Between the left knee and the adjustable ankle unit of an exoskeleton runs one structural member. Sizes are forward and up from the knee axis, and out from the plane between the legs.

- Knee shaft: 43 mm flange, end face 59.4 out; six M4 on a 30 mm circle; four 4 mm dowels at 16 mm radius, ±30° and ±150° from straight down. A 10 mm post, fixed to the knee case, runs out along the axis to 63.5.
- Where it passes this member, the knee case turns within 46 mm radius, up to 53.3 out. Its stop, 25 mm outward from the axis, spans ±30° about a line leaning 22° forward. The knee bends 0 to 120°.
- Ankle slider: 14.5 mm wide, 16.5 to 31 forward, outer face 51 out, top end 193 to 253 down. M6 bolts 23.75 forward, 260 and 300 down.
- Ankle motor: 42 mm across, its axis 35.5 out. It lies 60 to 138 mm up a line that leans 10° back from the ankle axis, which is 380 down at the shortest setting. A 28 mm tail runs on along that line to 153.
- Calf latch: seat 62 out, centred (2, −109); M4 at ±12.5 across, −26 and +20 high; studs at (0, 26), (±12, −10) from there reach 7 mm in.
- Outer cover: 1.5 mm, inside face 60.5 out, with a 52 mm hole about the knee axis. The thigh's cover passes over that hole, inside face 63.5 out. The inner cover stands on M4 standoffs at (−7, −51), (−10, −80), (12.4, −304.4); a cable clip has M4 at (−21, −105).
- Loads: 67 N m at the knee, 60 at the ankle, 450 N at the calf.
- 20 a year.

The cover outside and the knee case inside leave a flat space, so the spar is a plate 17 mm thick, 43.5 to 60.5 mm out, milled from 7075-T6.

At the knee a 49 mm hub steps out to 63 mm. It takes the shaft's flange in a 43 mm seat and slides over the dowels with 4.05 mm holes. Two lugs of 34.5 mm radius meet the case's stop 1.5° past each end of travel.

The slider lies in a groove 7.5 mm deep, whose walls keep it straight while the two bolts clamp. The floor left there is 9.5 mm thick and 25.8 mm wide at its lower end. Taken alone, it sees 60,000 / (9.5 × 25.8² / 6) = 57 MPa from the ankle.

Pockets save mass. They leave 5 mm behind the calf latch, where the cuff pulls, and 3 mm elsewhere, with 4 mm ribs between. Four 8 mm bosses pass through the cover to seat the latch.

CAD program (CadQuery, mm):

```python
"""Left shank spar: x forward and y up from the knee axis.

It is drawn as the right one, z outward from the plane between the legs, then mirrored: in the result, outward is -z.
"""

from math import acos, cos, radians, sin, tan
import cadquery as cq

SHANK = 380
KNEE_RANGE = (-120, 0)
INNER = 14
OUTER = 60
LEAD_IN = 0.4
OVERTRAVEL = 1.5
CLEAR = {2: 2.2, 3: 3.4, 4: 4.5, 5: 5.5, 6: 6.6}
DOWEL_HOLE = 4.05
SUNK_HEAD = 2.24
KNEE_MOTOR_TILT, ANKLE_MOTOR_TILT = -22, 10
NECK_SPREAD = 30
SPAR_SCREW = (25.3, 72.3)
SHAFT_SEAT = 43
FLANGE_Z = (53.8, 59.4)
HUB_CIRCLE = 30
HUB_DOWEL_R = 16
HUB_R = 24.5
LUG_R = 34.5
HUB_Z = (54, 63)
POST_D = 10
SKIN_T = 1.5
SKIN_PLAY = 0.5
SHANK_COVER_SCREWS = [(-7, -51), (-10, -80)]
SHANK_CLIP_AT = (-21, -105)
FRAME_SKIN, LATCH_SKIN, SPAR_RIB = 3, 5, 4
BOSS_D = 8
STANDOFF = (7, 30, 8)  # across flats, length, male thread
SPAR_FACE, SPAR_END, SPAR_FRONT = INNER - SKIN_PLAY + STANDOFF[1], -308.7, 34
SLIDER_X = (16.5, 31)
SLIDER_Z = (34.5, 51)
SLIDER_TOP = -193
SLIDER_BOLT_Y = (-300, -260)
LATCH_SCREWS, LATCH_STUDS = [(x, y) for x in (-12.5, 12.5) for y in (-26, 20)], [(0, 26), (-12, -10), (12, -10)]
STUD_ROOM = (11, 7.5)
CUFFS = {"calf": dict(seat=OUTER + SKIN_PLAY + SKIN_T, latch=(2, -109))}


def polar(r, angle):
    """A point r from the origin, turned forward from straight down."""
    return r * sin(radians(angle)), -r * cos(radians(angle))


def moved(points, angle=0, to=(0, 0)):
    c, s = cos(radians(angle)), sin(radians(angle))
    return [(to[0] + x * c - y * s, to[1] + x * s + y * c, *rest) for x, y, *rest in points]


def at_ankle(*points):
    return moved(points, ANKLE_MOTOR_TILT, (0, -SHANK))


HUB_SCREWS, HUB_DOWELS = [polar(HUB_CIRCLE / 2, 60 * k) for k in range(6)], [polar(HUB_DOWEL_R, a) for a in (-150, -30, 30, 150)]
SHANK_BOSSES = moved(LATCH_SCREWS, to=CUFFS["calf"]["latch"])
STANDOFFS = SHANK_COVER_SCREWS + at_ankle(SPAR_SCREW)
SLIDER_BOLTS = [(sum(SLIDER_X) / 2, y) for y in SLIDER_BOLT_Y]


def level(z):
    return cq.Workplane("XY", origin=(0, 0, z))


def outline(points, z):
    """A closed wire at height z through corners (x, y) or (x, y, radius)."""
    wire = None
    for before, here, after in zip(points[-1:] + points[:-1], points, points[1:] + points[:1]):
        p = cq.Vector(*here[:2])
        corner = [p]
        if len(here) == 3:
            a, b = (cq.Vector(*before[:2]) - p).normalized(), (cq.Vector(*after[:2]) - p).normalized()
            half, r = acos(a.dot(b)) / 2, here[2]
            corner = [p + a * (r / tan(half)), p + (a + b).normalized() * (r / sin(half) - r), p + b * (r / tan(half))]
        start = corner[0]
        wire = wire.lineTo(start.x, start.y) if wire else level(z).moveTo(start.x, start.y)
        if len(corner) == 3:
            wire = wire.threePointArc(corner[1], corner[2])
    return wire.close()


def make_right_shank_spar():
    top = OUTER + SKIN_PLAY
    body = [(33, -5), (45, -42, 20), (36, -160, 500), (SPAR_FRONT, -255, 500), (SPAR_FRONT, SPAR_END, 1), (8.2, SPAR_END, 2),
            *at_ankle((20.5, 140, 30)), (-38, -138, 80), (-31, -58, 20), (-23, -24)]
    spar = outline(body, SPAR_FACE).extrude(top - SPAR_FACE)
    spar = spar.cut(level(0).circle(92 / 2).extrude(HUB_Z[0]))  # the knee case turns in here

    # two lugs that meet the case's neck just past the ends of the travel
    neck = 180 + KNEE_MOTOR_TILT
    first = neck + NECK_SPREAD - KNEE_RANGE[0] + OVERTRAVEL - 360
    last = neck - NECK_SPREAD - KNEE_RANGE[1] - OVERTRAVEL
    lugs = (
        level(HUB_Z[0])
        .lineTo(*polar(LUG_R, first))
        .threePointArc(polar(LUG_R, (first + last) / 2), polar(LUG_R, last))
        .close()
        .extrude(top - HUB_Z[0])
    )
    hub = level(HUB_Z[0]).circle(HUB_R).extrude(HUB_Z[1] - HUB_Z[0])
    spar = spar.union(lugs).union(hub)

    # A bore with a lead-in at its mouth.
    r = SHAFT_SEAT / 2
    shaft_seat = (
        cq.Workplane("XZ")
        .polyline([(0, HUB_Z[0]), (r + LEAD_IN, HUB_Z[0]), (r, HUB_Z[0] + LEAD_IN), (r, FLANGE_Z[1]), (0, FLANGE_Z[1])])
        .close()
        .revolve(360, (0, 0, 0), (0, 1, 0))
    )
    spar = (
        spar.cut(shaft_seat)
        .copyWorkplane(level(HUB_Z[1]))
        .pushPoints([(0, 0)]).hole(POST_D + 2)
        .pushPoints(HUB_DOWELS).hole(DOWEL_HOLE)
        .pushPoints(HUB_SCREWS).cskHole(CLEAR[4], 4 * SUNK_HEAD, 90)
    )

    for pocket, skin in (([(39.5, -52, 6), (33, -144, 6), (-32, -144, 6), (-30.5, -111, 6), (-5.5, -111, 6), (-1, -52, 6)], LATCH_SKIN),
                         ([(33, -144 - SPAR_RIB, 6), (31, -186, 6), (-17.5, -186, 6), (-30.5, -144 - SPAR_RIB, 6)], FRAME_SKIN),
                         ([(13, -186 - SPAR_RIB, 6), (13, -240, 6), (0, -240, 6), (-16, -186 - SPAR_RIB, 6)], FRAME_SKIN)):
        spar = spar.cut(outline(pocket, 0).extrude(top - skin))

    x0, x1, y0, y1 = SLIDER_X[0] - 0.03, SLIDER_X[1] + 0.03, SPAR_END - 10, SLIDER_TOP + 1
    slider = outline([(x0, y0, 3.2), (x1, y0, 3.2), (x1, y1, 3.2), (x0, y1, 3.2)], 0).extrude(SLIDER_Z[1])

    cuff = CUFFS["calf"]
    stud_rooms = (
        level(cuff["seat"] - STUD_ROOM[1])
        .pushPoints(moved(LATCH_STUDS, to=cuff["latch"]))
        .circle(STUD_ROOM[0] / 2)
        .extrude(STUD_ROOM[1])
    )
    standoff_holes = level(SPAR_FACE).pushPoints(STANDOFFS + [SHANK_CLIP_AT]).circle(4 / 2).extrude(10)
    bosses = level(top).pushPoints(SHANK_BOSSES).circle(BOSS_D / 2).extrude(SKIN_T)

    return (
        spar.cut(slider)
        .cut(stud_rooms)
        .cut(standoff_holes)
        .union(bosses)
        .copyWorkplane(level(HUB_Z[1]))
        .pushPoints(SLIDER_BOLTS).hole(6)
        .pushPoints(SHANK_BOSSES).hole(4)
    )


piece = make_right_shank_spar()

result = piece.mirror("XY")
```
